Fitters must be able to guide a 16 kg placement head onto its locating pins, and to push it along its beam by hand when the power is off. Give them a handhold at each side, 300 a year.

It hangs below a 6 mm aluminium floor plate that has an M6 thread right through it; a stud 16 mm long is to be used. Measured from the thread's axis, the head's side wall is 28 mm inward, and fingers must fit between. The back plate's face is 10 mm to the rear, its edge 12 mm inward. There is free space below and outward, but for two hoses that run front to rear past the left handhold: a 6 mm air hose 14 mm outward and 75 mm below the floor, and a 10 mm vacuum hose 17 mm outward and 115 mm below.

Allow 100 N sideways at the free end. The part moves with the head at up to 32 m/s², so keep it light. Dry indoor air, bare hands or gloves.

A hand wants a round bar, and a round bar is quickest to turn: 6061 aluminium, 78 mm long and 16 mm in diameter. That leaves 20 mm for fingers beside the wall and 2 mm to the plane of the back plate. On the left the air hose passes only 3 mm outside the bar, near its lower end, where the palm goes. It must be tied down to the vacuum hose there, which takes it over 20 mm below the bar.

The top 25 mm tapers to 12 mm where it meets the floor, and the lower edge is chamfered for the palm. An M6 thread, 13 mm deep, takes the 10 mm of stud that stands out below the floor.

With 100 N at the free end the root sees 7.8 N·m. There the section is a 12 mm ring round a 6 mm thread, and the stress is about 49 MPa, well within 6061-T6. The stud is pulled with 7.8 N·m / 6 mm = 1.3 kN. Anodising keeps the aluminium from marking hands and gloves.

The part in CadQuery (millimetres):

```python
"""Head grip."""

import math
import cadquery as cq

d, pitch = 6, 1  # M6
length = 11
# blind, with room past the tip and the drill's run-on
depth = math.ceil(length + 1.5 * pitch)

# A closed profile of (diameter, z), revolved about z.
profile = [(0, -78), (14, -78), (16, -77), (16, -25), (12, 0), (0, 0)]

result = (
    cq.Workplane("XZ")
    .polyline([(dia / 2, z) for dia, z in profile])
    .close()
    .revolve(360, (0, 0), (0, 1))
    .faces(">Z")
    .workplane(origin=(0, 0, 0))
    .hole(d - pitch, depth + 3 * pitch)
    .faces(">Z")
    .workplane(origin=(0, 0, 0))
    .hole(d, depth)
)
```
